At the tail of a small robot one part must carry both the battery and the swivel caster below it. Heights are from the ground, y from the robot's front edge, x from its middle. The caster's plate meets the part at z 36, with M3 holes at x ±15, y 184.5 and 207.5, and may push up with 155 N. The battery, 74 wide, 70 long and 56 mm high, weighs 0.59 kg, is centred at y 213 and needs 3 mm of padding below and at both ends. A 16 mm strap holds it down, and it is lifted out by hand. The robot's floor has its top face at z 26 and takes M3 screws at x ±32, y 184 and 235. Side walls stand at x ±48, and the rear panel's inner face at y 254. 300 are needed a year, for dry indoor use.

The caster is taller than the floor is high, so the tray stands above the floor with its underside at z 36. Four 4.2 mm holes take clinched legs that reach down to the floor screws, and four 3 mm holes take the caster's studs. Both kinds lie flush on top, under the battery's pad.

It is one strip of 2 mm 5052, 88 mm wide, laser-cut with both ends folded up. The ends stand 76 mm apart inside: 70 mm of battery and two 3 mm pads. They stop the pack from sliding when the robot brakes. The front one also stiffens the sheet 11 mm from the leg row that takes most of the caster's load. The ends reach only z 62, so that the pack clears them after a short lift, and their top corners are rounded for the hand. Two 3 x 20 mm slots at x ±38 pass the strap close to the battery's sides.

The model, in CadQuery:

```python
"""Battery tray."""

import cadquery as cq

SHEET = 2
BEND_R = 2  # inside radius, the least that this alloy takes
OUTER_R = SHEET + BEND_R
EASE_R = 2  # corners that a hand meets
CLINCH_HOLE = 4.2
CASTER_Y = 196
CASTER_H = 36
CASTER_HOLES = [(x, y) for x in (-15, 15) for y in (-11.5, 11.5)]
BATTERY = (74, 70, 56)
BATTERY_Y = 213
FOAM = 3
TRAY_X, TRAY_END, STUD_HOLE = 44, 62, 3
TRAY_Y = [BATTERY_Y + way * (BATTERY[1] / 2 + FOAM + SHEET) for way in (-1, 1)]
TRAY_TOP = CASTER_H + SHEET
TRAY_SCREWS = [(x, y) for x in (-32, 32) for y in (184, 235)]
STRAP_Y = 222
STRAP_SLOT = (3, 20)
STRAP_SLOT_X = 38

CASTER_STUDS = [(x, CASTER_Y + y) for x, y in CASTER_HOLES]

front, rear = TRAY_Y
inside = (
    cq.Workplane("XY", origin=(0, BATTERY_Y, TRAY_TOP))
    .box(2 * TRAY_X, rear - front - 2 * SHEET, TRAY_END - TRAY_TOP, centered=(True, True, False))
    .edges("|X and <Z")
    .fillet(BEND_R)
)
tray = (
    cq.Workplane("XY", origin=(0, BATTERY_Y, CASTER_H))
    .box(2 * TRAY_X, rear - front, TRAY_END - CASTER_H, centered=(True, True, False))
    .edges("|X and <Z")
    .fillet(OUTER_R)
    .cut(inside)
    .edges("|Y and >Z")
    .fillet(3 * EASE_R)
)
tray = (
    tray.copyWorkplane(cq.Workplane("XY"))
    .pushPoints(TRAY_SCREWS)
    .circle(CLINCH_HOLE / 2)
    .cutBlind(TRAY_TOP)
    .pushPoints(CASTER_STUDS)
    .circle(STUD_HOLE / 2)
    .cutBlind(TRAY_TOP)
    .pushPoints([(-STRAP_SLOT_X, STRAP_Y), (STRAP_SLOT_X, STRAP_Y)])
    .slot2D(STRAP_SLOT[1], STRAP_SLOT[0], 90)
    .cutBlind(TRAY_TOP)
)

result = tray
```
